Fitters need to read the ratings of a 600 V, 200 A meter socket adapter whenever the meter is off, so design a rating label with a printable area of 60 x 20 mm, for 10,000 adapters a year with one label each. It goes on the inner face of an earthed zinc ring, which is 31 mm high, has a radius of 76.9 mm at its foot and opens by 1 degree a side towards the top; centre the label 18 mm above the foot, where the face is clear for 80 mm along the curve, and keep the ring's top edge bare, because the meter's surge tabs earth there. The label carries no load, but live jaws stand inside the ring, so a label that came loose must not bridge them; the room is dry and at up to 40 °C, and the contacts nearby may reach 105 °C.

A loose label could fall onto live jaws, so it is polyester film, which insulates and stands 105 °C. It is self-adhesive and cut flat on a steel-rule die, a cheap tool for 10,000 a year.

The blank is 64 x 24 mm: the 60 x 20 mm print plus a 2 mm margin all round. Centred 18 mm above the ring's foot, it reaches 18 + 12 = 30 mm, which leaves the top 1 mm of the face and the earthing edge bare. The corners have a 2 mm radius, since sharp ones lift first.

The part is drawn as applied, with its outer face at the ring's radius at mid-height: 76.9 + 18 x tan 1° = 77.2 mm. At 0.2 mm thick the film bends to that curve with a strain of only 0.2 / (2 x 77.1) = 0.13 %, so it hardly pulls at the adhesive.

The ring is slightly conical, but a straight blank strays only about 0.1 mm from level over its length, so it needs no curved outline.

The part in build123d (millimetres):

```python
"""Label, curved as applied. The origin is the middle of its outer face, with Z up the ring and X outward.
LABEL_Z and DECK_TOP (the ring's foot) are heights above the adapter's back."""

from math import degrees, radians, tan
from build123d import *

WALL = 2.5
CAST_DRAFT = 1
CAST_LEAN = tan(radians(CAST_DRAFT))
DECK = 26.5
DECK_TOP = DECK + WALL
BAND_R = 76.9
LABEL_L = 64
LABEL_H = 24
LABEL_T = 0.2
LABEL_Z = 47
LABEL_CORNER = 2
LABEL_R = BAND_R + (LABEL_Z - DECK_TOP) * CAST_LEAN


def outline(points, mode=Mode.ADD):
    """A polygon of the sketch, whichever way round it is listed."""
    turn = sum(a[0] * b[1] - a[1] * b[0] for a, b in zip(points, points[1:] + points[:1]))
    Polygon(*(points if turn > 0 else points[::-1]), align=None, mode=mode)


def corners(x0, x1, y0, y1):
    return [(x0, y0), (x1, y0), (x1, y1), (x0, y1)]


span = degrees(LABEL_L / (LABEL_R - LABEL_T / 2))
with BuildPart() as label:
    with BuildSketch(Pos(-LABEL_R, 0) * Rot(Z=-span / 2) * Rot(X=90)):
        outline(corners(LABEL_R - LABEL_T, LABEL_R, -LABEL_H / 2, LABEL_H / 2))
    revolve(axis=Axis((-LABEL_R, 0, 0), (0, 0, 1)), revolution_arc=span)
    fillet(label.edges().sort_by(SortBy.LENGTH)[:4], LABEL_CORNER)

result = label.part
```
